In a robot's wrist a small pinion drives the tool flange's gear, and the play between them must be closed at assembly. This part holds the pinion's two bearings and makes that adjustment.

Positions run along the pinion's axis from the wrist's bend axis:
- Ball bearing 10 x 22 x 6, from 21 to 27, fitted from the rear.
- Needle bearing 10 x 14 x 10, from 57.5 to 67.5. The teeth begin at 68.
- The housing is bored 28 as far as 31 and 18 beyond. Its bore may lie slightly off the pinion's axis.
- Two M4 set screws, 7 mm apart across the axis, come in side by side from the outer face at 50.

The nominal gear centre distance is 40 mm; allow at least 0.05 mm either way, then lock. The needle bearing sees 0.9 kN at peak. Annual quantity: 300.

Turning an eccentric sleeve moves the pinion without slots or loose blocks. The bearing bores lie 0.3 mm off the outside. With that offset set square to the line of gear centres, 10° of turn moves the pinion 0.3 × sin 10° = 0.05 mm towards the gear or away from it.

A flat from 44 to 56, 7.5 mm from the centre, takes both set screws. Each presses on its own side of the middle, so one turns the sleeve, the other turns it back, and together they lock it.

The outside is 27.98 and 17.98 mm, a sliding fit, and the shoulder at 31 sets the depth. Both bearing seats are 0.01 mm under size for a light press. The thinnest wall, round the needle bearing, is 1.7 mm, which is why I use C45 steel and not aluminium.

It is turned, with the bores cut in an offset chucking, and the flat is milled. An 11 mm bore clears the shaft.

CAD program (FreeCAD, mm):

```python
"""Eccentric cartridge."""

import FreeCAD as App
import Part
from FreeCAD import Vector

Z = Vector(0, 0, 1)
LEAD_IN = 0.5
BEARING_PRESS, BEARING_PLAY = 0.01, 0.02  # a pressed ring, a sliding or bonded ring

BEARING_6900 = (10, 22, 6)
NEEDLE_BEARING = (10, 14, 10)
CARTRIDGE = dict(start=21, head=28, shoulder=31, d=18, end=67.5, throw=0.3, bore=11, flat=7.5, flat_x=(44, 56))


def rod(origin, d, z0, z1):
    return Part.makeCylinder(d / 2, z1 - z0, origin + Z * z0)


def block(x0, x1, y0, y1, z0, z1):
    return Part.makeBox(x1 - x0, y1 - y0, z1 - z0, Vector(x0, y0, z0))


def bored(mouth, inward, d, depth):
    """A flat-bottomed seat with a lead-in."""
    lead_in = Part.makeCone(d / 2 + LEAD_IN, d / 2, LEAD_IN, mouth, inward)
    bore = Part.makeCylinder(d / 2, depth - LEAD_IN, mouth + inward * LEAD_IN, inward)
    return lead_in.fuse(bore).removeSplitter()


def bearing_bore(size, play=-BEARING_PRESS):
    return size[1] + play, size[2]


def stepped(start, steps):
    """A shaft from z = start with both ends chamfered."""
    r0, r1, end = steps[0][0] / 2, steps[-1][0] / 2, steps[-1][1]
    parts = [Part.makeCone(r0 - LEAD_IN, r0, LEAD_IN, Z * start)]
    z = start + LEAD_IN
    for d, top in steps:
        if top == end:
            top -= LEAD_IN
        parts.append(rod(Vector(0, 0, 0), d, z, top))
        z = top
    parts.append(Part.makeCone(r1, r1 - LEAD_IN, LEAD_IN, Z * z))
    return parts[0].multiFuse(parts[1:]).removeSplitter()


c = CARTRIDGE
inner = Vector(0, -c["throw"], 0)
cartridge = stepped(c["start"], [(c["head"] - BEARING_PLAY, c["shoulder"]), (c["d"] - BEARING_PLAY, c["end"])])
cartridge = cartridge.cut(rod(inner, c["bore"], c["start"], c["end"]))
cartridge = cartridge.cut(rod(inner, BEARING_6900[1] - 3, c["start"], c["start"] + BEARING_6900[2] + 1))
cartridge = cartridge.cut(bored(inner + Z * c["start"], Z, *bearing_bore(BEARING_6900)))
cartridge = cartridge.cut(bored(inner + Z * c["end"], -Z, *bearing_bore(NEEDLE_BEARING)))
cartridge = cartridge.cut(block(c["flat"], c["d"], -c["d"], c["d"], *c["flat_x"]))

result = cartridge.removeSplitter()
Part.show(result)
```
